- An overhead-wire robot sweeps the wire with two facing strip brushes at its forward end. This part holds the front one.
- Datum: the outer face of the robot's end plate, and the wire's axis.
- Brush: 184 mm long, upright, from 84 mm above the wire to 100 mm below. Its back is 8 mm thick and lies 56 mm in front of the wire, centred 9.5 mm out from the plate. It has M3 threads 62 mm above and 78 mm below the wire.
- End plate: two M4 bolts pass through it, 68 mm in front of the wire, 46 and 70 mm above it. The plate ends 36 mm above the wire.
- Load: 10 N along the wire at the brush's lower end, while the wire is being put in.
- Rain. 10 a year.

The brush needs a face along the wire and the plate gives one across it, so the part is an angle. Standard 30 × 15 × 3 mm section in 6063-T6 only has to be sawn, drilled and painted black.

The 30 mm leg lies on the plate and takes two 4.5 mm holes, 12 mm from the heel. The 15 mm leg stands out and backs the brush, with 3.4 mm holes 9.5 mm from the plate. That leg reaches past the brush's 8 mm back, so all of it is supported.

The angle is as long as the brush, 184 mm, though the plate holds only its top. The lower end is a cantilever: 10 N at 146 mm below the lower bolt is 1.5 N m, or about 9 MPa across the 15 mm leg.

The model, in build123d:

```python
"""Front brush angle. x = 0 is the end plate's outer face and y = 0 the face that backs the brush; the wire's axis lies at y = 56, z = 330."""

from build123d import *

X, Y, Z = Vector(1, 0, 0), Vector(0, 1, 0), Vector(0, 0, 1)
CUT = Mode.SUBTRACT
CLEAR = {3: 3.4, 4: 4.5, 5: 5.5, 6: 6.6, 8: 9}
STAY_Y = -68
END_OPEN = 56
END_BOLTS = (376, 400)
BRUSH_TOP = 414
BRUSH_L = 184
ANGLE_W = 30
ANGLE_H = 15
ANGLE_T = 3
BRUSH_OUT = 9.5
BRUSH_SCREW = 70


def outline(points, plane=Plane.XY):
    """A polygon of (u, v) corners; a third number rounds that corner."""
    with BuildSketch(plane) as sketch:
        Polygon(*[p[:2] for p in points], align=None)
        for u, v, r in (p for p in points if len(p) > 2):
            fillet(sketch.vertices().sort_by_distance((u, v, 0))[0], r)
    return sketch.sketch


def rod(d, start, way, length, mode=Mode.ADD):
    with Locations(Plane(start, z_dir=way)):
        Cylinder(d / 2, length, align=(Align.CENTER, Align.CENTER, Align.MIN), mode=mode)


def hole(d, mouth, into, depth):
    rod(d, mouth, into, depth, CUT)


def through(d, point, way):
    hole(d, Vector(point) - way * 600, way, 1200)


BRUSH_SCREWS = [BRUSH_TOP - BRUSH_L / 2 + k * BRUSH_SCREW for k in (-1, 1)]
ANGLE_SECTION = [(0, 0), (ANGLE_H, 0), (ANGLE_H, ANGLE_T), (ANGLE_T, ANGLE_T), (ANGLE_T, ANGLE_W), (0, ANGLE_W)]
side = -1

with BuildPart() as part:
    extrude(outline([(x, side * y) for x, y in ANGLE_SECTION], Plane.XY.offset(BRUSH_TOP)), BRUSH_L, dir=-Z)
    for z in END_BOLTS:
        through(CLEAR[4], (0, side * (-STAY_Y - END_OPEN), z), X)
    for z in BRUSH_SCREWS:
        through(CLEAR[3], (BRUSH_OUT, 0, z), Y)

result = part.part
```
